A 1,000 kg industrial robot arm is moved by fork truck, and one pocket on each side of its base takes a fork 80 mm wide and 40 mm thick; 600 pockets are needed a year. Each is carried on the outer face of an upright steel plate, 264 mm long in the fork's direction and 96 mm high, whose middle is 98 mm above the floor. Four M12 screw heads, 18 mm across and 12 mm high, stand on that plate 118 mm before and behind its middle and 28 mm above and below it, and must stay within reach of a key, while each pocket bears half the arm, 4.9 kN.

A closed sleeve for a fork is a piece of square tube, so I saw it from stock in S235, which welds readily to the plate. Tube of 100 × 100 × 6 mm leaves 88 mm clear, 4 mm on each side of the fork. Screw heads 12 mm high would spoil that, as they reach 6 mm past the tube's wall into the fork's way. That would leave 82 mm for the fork's 80, and a fork in the middle of the tube would strike them by 2 mm. So I ask the designer of the plate's fastening for four button-head screws instead, M12 × 25, whose heads are 6.6 mm high; no pocket may be used before they are in. These reach only 0.6 mm past the wall and leave 87.4 mm, so that a fork in the middle clears them by 3.4 mm; tube and plate stay as they are. Countersunk heads would leave only 0.5 mm of steel at the plate's ends.

The length is set by the screw heads. Button heads are 21 mm across, so their inner edges lie 107.5 mm from the plate's middle, and a 200 mm tube ends 7.5 mm short of them.

For the wall I take the worst case, in which the side next to the plate carries everything. With the fork against the outer side, 4.9 kN then acts 51 mm out: 250 N m on a strip 200 mm long and 6 mm thick, or 1,200 mm³. That is 208 MPa, below the steel's 235. The closed tube shares the load with its outer wall and so stays lower. The piece needs no holes. It is tumbled to break the sawn edges, and painted after welding.

The part in CadQuery (millimetres):

```python
"""Fork pocket, drawn on end: Z runs in the fork's direction from one end of the tube, and X and Y start from the tube's middle."""

import cadquery as cq

POCKET = (100, 6, 200)  # fork pocket: square tube, wall, length


def box_tube(width, height, wall, length):
    outer = cq.Workplane("XY").rect(width, height).extrude(length).edges("|Z").fillet(2 * wall)
    inner = (
        cq.Workplane("XY")
        .rect(width - 2 * wall, height - 2 * wall)
        .extrude(length)
        .edges("|Z")
        .fillet(wall)
    )
    return outer.cut(inner)


result = box_tube(POCKET[0], *POCKET)
```
